Three of these parts, end to end over 90 mm of shaft, carry a servo motor's magnets and lead their flux; that makes 60,000 a year. The shaft's seat is 24 mm, ground to s6, and each part holds eight evenly spaced arc magnets, 16.4 mm wide and 29.8 mm long, with an inner radius of 24.55 mm. To smooth the torque each part must sit 5° further round than the one before it, set by hand assembly without a jig; the ring at the rear end leaves a recess 44 mm across and 2 mm deep. At 3000 rpm the rotor must stay in balance, and each part passes on 6 Nm at peak.

Pressing iron powder forms the magnet ribs and the angle features in one stroke, so the core is sintered steel, with only the bore machined.

- It is 30 mm long and 49 mm across, which leaves 0.05 mm for glue under the magnets.
- Eight ribs, 2 mm wide and 0.8 mm high, stand between the magnets and place them.
- Two opposite pips on the back, 1.5 mm high, are turned 5° from two pockets in the front. Stacking the cores sets the skew. Being opposite, the pips leave the core in balance, and the last pair fits in the end ring's recess.
- The pips have 10° of draft, so the punches release them.
- The bore is 24 H7 with a lead-in. At 280 °C it grows by 24 x 12e-6 x 260 = 0.075 mm, more than the seat's largest oversize of 0.048 mm, so the core drops on and then grips without a key.

CAD program (CadQuery, mm):

```python
"""Rotor core."""

import cadquery as cq

STACK = 90  # three cores end to end, for a motor rated at 6 Nm; each Nm less takes 15 off
LEAD_IN = 0.5
CORE_BORE = 24
POLES, ROWS, SKEW = 8, 3, 5
ROW = STACK / ROWS
CORE_D, CORE_RIB_W, CORE_RIB_H = 49, 2, 0.8
PIP_R, PIP_D, PIP_H, PIP_DRAFT, PIP_PLAY = 18, 5, 1.5, 10, 0.2  # two opposite pips enter the next core's pockets, and turn it on by the skew


def core_section(bore):
    """A rotor core's section, with the ribs that place the magnets."""
    rib = (
        cq.Workplane("XY")
        .box(2 * CORE_RIB_H, CORE_RIB_W, ROW, centered=(True, True, False))
        .edges("|Z")
        .fillet(0.4)
        .val()
    )
    ribs = (
        cq.Workplane("XY")
        .polarArray(CORE_D / 2, 180 / POLES, 360, POLES)
        .eachpoint(lambda loc: rib.moved(loc))
    )
    return (
        cq.Workplane("XY")
        .circle(CORE_D / 2)
        .circle(bore / 2)
        .extrude(ROW)
        .faces("<Z")
        .edges(cq.selectors.RadiusNthSelector(0))
        .chamfer(LEAD_IN)
        .union(ribs)
    )


def pips(z, turn, d, high):
    """Two opposite drafted pips, standing on height z."""
    return (
        cq.Workplane("XY", origin=(0, 0, z))
        .polarArray(PIP_R, turn, 360, 2)
        .circle(d / 2)
        .extrude(high, taper=PIP_DRAFT)
    )


def core_blank(bore):
    """The core as pressed: pips on its back, pockets in its front. It is the same after half a turn, and so in balance."""
    return (
        core_section(bore)
        .union(pips(ROW, SKEW, PIP_D, PIP_H))
        .cut(pips(0, 0, PIP_D + PIP_PLAY, PIP_H + 0.3))
    )


result = core_blank(CORE_BORE)
```
